Robot cables hang in a loose bow inside a welded steel stand, and swing as the robot turns. The space needs a floor that keeps them off the ground and keeps dirt and hands out from below.

- Inner faces of the four 10 mm steel walls: 780 mm apart one way, 660 mm the other, joined by upright welds in the corners.
- The two long walls are set up first, then the floor, then the two short walls.
- The walls have arched openings below, up to 130 mm above the ground.
- A service window in one wall starts at 160 mm.
- The cables hang down to 157 mm.
- Water and oil that get in must run out.
- Load: a hand leaning on the middle, 300 N.
- Wanted: 150 a year.

Between the arches at 130 mm and the cables at 157 mm there is little height, so a flat plate suits better than a folded pan. I set its underside at 138 mm. At 4 mm thick its top is at 142, which leaves 15 mm under the cables and puts the window's sill 18 mm above it.

The plate is 780 × 660 mm, laser cut from S235 like the walls, and welded to them. That leaves no play, so it can't go into a finished box: the long walls are drawn up to its edges and the short ones set against its ends before the corners are welded. The walls hold all four edges, so 300 N in the middle bends it by about 1.5 mm, and it needs no ribs.

Its corners are rounded to 16 mm. That clears the upright welds and leaves a gap of nearly 7 mm in each corner. An 8 mm hole in the middle drains what collects there.

The model, in OpenSCAD:

```openscad
// Cable tray. Its underside is at z = 0, which lies 138 mm above the ground.

$fn = 96;

DECK_X = 410;
DECK_Y = 340;
PEDESTAL_WALL = 10;
TRAY_T = 4;
CORNER_R = 16;
DRAIN_D = 8;
eps = 0.01;

module oblong(x, y, r) {
    offset(r = r)
        square([x - 2 * r, y - 2 * r], center = true);
}

// shuts the room in which the cables hang, and drains it
module cable_tray() {
    x = DECK_X - 2 * PEDESTAL_WALL;
    y = DECK_Y - PEDESTAL_WALL;
    difference() {
        linear_extrude(TRAY_T)
            oblong(2 * x, 2 * y, CORNER_R);
        translate([0, 0, -eps])
            cylinder(d = DRAIN_D, h = TRAY_T + 2 * eps);
    }
}

cable_tray();
```
